- Closes one idle port of an SC duplex adapter, front or rear. Pulled off by finger and thumb.
- Datum: the port's axis and mouth face; depths run inward.
- Port: 7.5 x 9.1 mm at the mouth, with arm channels that make it 11.1 mm long in the middle. A key slot 2.2 mm wide and 8 mm deep opens through one side wall.
- Latch hooks in the port: 5.5 mm apart at 6.8 mm depth, on sprung arms 5.1 mm wide at their tips. Behind the hooks the arms stand 7 mm apart. They may hold the cap.
- Centre tube: 4.68 mm across, its end at 7.3 mm depth. The optical sleeve inside must not be touched.
- Next port: 12.7 mm away along the 9.1 mm side. Two capped ports must pass an opening of 26.16 x 9.76 mm.
- Dusty rooms, -20 to +60 °C.
- 96,000 a year.

The hooks are there already, so the cap uses them. Its stem swells to 6.4 mm behind the 5.5 mm hook gap, and the back of that bulge slopes at 45 degrees. The hooks rest on it 0.15 mm sprung, which draws the flange onto the mouth, yet a straight pull cams them open.

Two cheeks run beside the arms, 5.5 mm apart for tips of 5.1 mm. They reach 8.5 mm deep, past the end of the key slot, and close it from inside. The stem's end has a socket that covers the tube by 1.2 mm, and a 3.8 mm bore beyond it keeps clear of the sleeve.

The flange is 9 x 12 mm. It covers the channels, and a pair measures 24.7 mm and passes the opening. The grip stands 6 mm high.

Polypropylene, V-0, is soft enough to spare the hooks. Grip and stem are cored from behind. That leaves a wall of about 0.8 mm beside the stem's bore but up to 2.9 mm at the grip's corners, which may sink a little; no fit depends on them. Two slides form the bulge.

The part in CadQuery (millimetres):

```python
"""Dust cap. z = 0 lies on the port's mouth and z runs outward, so depths are negative.
HOOK_Z and TUBE_H count outward from the adapter's middle plane, HALF_DEPTH inside the mouth.
Two cheeks guide the cap; its end covers the centre tube and bulges behind the hooks."""

import cadquery as cq

DRAFT = 0.5
FACE_DRAFT = 1
PLAY = 0.1
ROOT_R = 0.3
HALF_DEPTH = 13.8
MOUTH_W = 7.5
MOUTH_L = 9.1
LEAD = 0.2
TUBE_D = 4.68
TUBE_H = 6.5
HOOK_GAP = 5.5
HOOK_Z = 7
CAP_W, CAP_L, CAP_T = 9, 12, 1
GRIP_W, GRIP_L, GRIP_H, GRIP_R = 7, 7.5, 6, 1
CHEEK_DEPTH, CHEEK_GAP = 8.5, 5.5
STEM_L, STEM_BORE, BULGE_L, HOOK_PRELOAD = 5.4, 3.8, 6.4, 0.15  # the hooks press on the bulge's 45 degree back

stem, bulge, socket = STEM_L / 2, BULGE_L / 2, TUBE_H + PLAY - HALF_DEPTH
ramp = HOOK_Z - HALF_DEPTH + HOOK_GAP / 2 + HOOK_PRELOAD  # y + z on the bulge's back

grip = (
    cq.Workplane("XY", origin=(0, 0, CAP_T))
    .placeSketch(cq.Sketch().rect(GRIP_W, GRIP_L).vertices().fillet(GRIP_R))
    .extrude(GRIP_H, taper=FACE_DRAFT)
)
inside = CAP_W / 2 - ROOT_R  # takes in the grip's root, not the plate's rim
cap = (
    cq.Workplane("XY")
    .box(CAP_W, CAP_L, CAP_T, centered=(True, True, False))
    .union(grip)
    .faces(">Z").edges().fillet(GRIP_R / 2)
    .edges(cq.selectors.BoxSelector(
        (-inside, -inside, CAP_T - ROOT_R), (inside, inside, CAP_T + ROOT_R), boundingbox=True))
    .fillet(ROOT_R)
)

cheeks = cq.Workplane("XY").rect(MOUTH_W - PLAY, MOUTH_L - PLAY).extrude(-CHEEK_DEPTH, taper=DRAFT)
gap = (  # between the cheeks
    cq.Workplane("YZ")
    .polyline([(stem, 0), (stem, ramp - stem), (bulge, ramp - bulge), (bulge, 2 * LEAD - CHEEK_DEPTH),
               (bulge - LEAD, -CHEEK_DEPTH), (CAP_L, -CHEEK_DEPTH), (CAP_L, 0)])
    .close()
    .extrude(CHEEK_GAP / 2, both=True)
)
cap = cap.union(cheeks).cut(gap).cut(gap.mirror("XZ"))

for bore, top in (TUBE_D + PLAY, socket), (STEM_BORE, GRIP_H - CAP_T / 2):
    cap = cap.cut(
        cq.Workplane("XY", origin=(0, 0, -CHEEK_DEPTH))
        .circle(bore / 2)
        .extrude(CHEEK_DEPTH + top, taper=DRAFT)
    )

result = cap
```
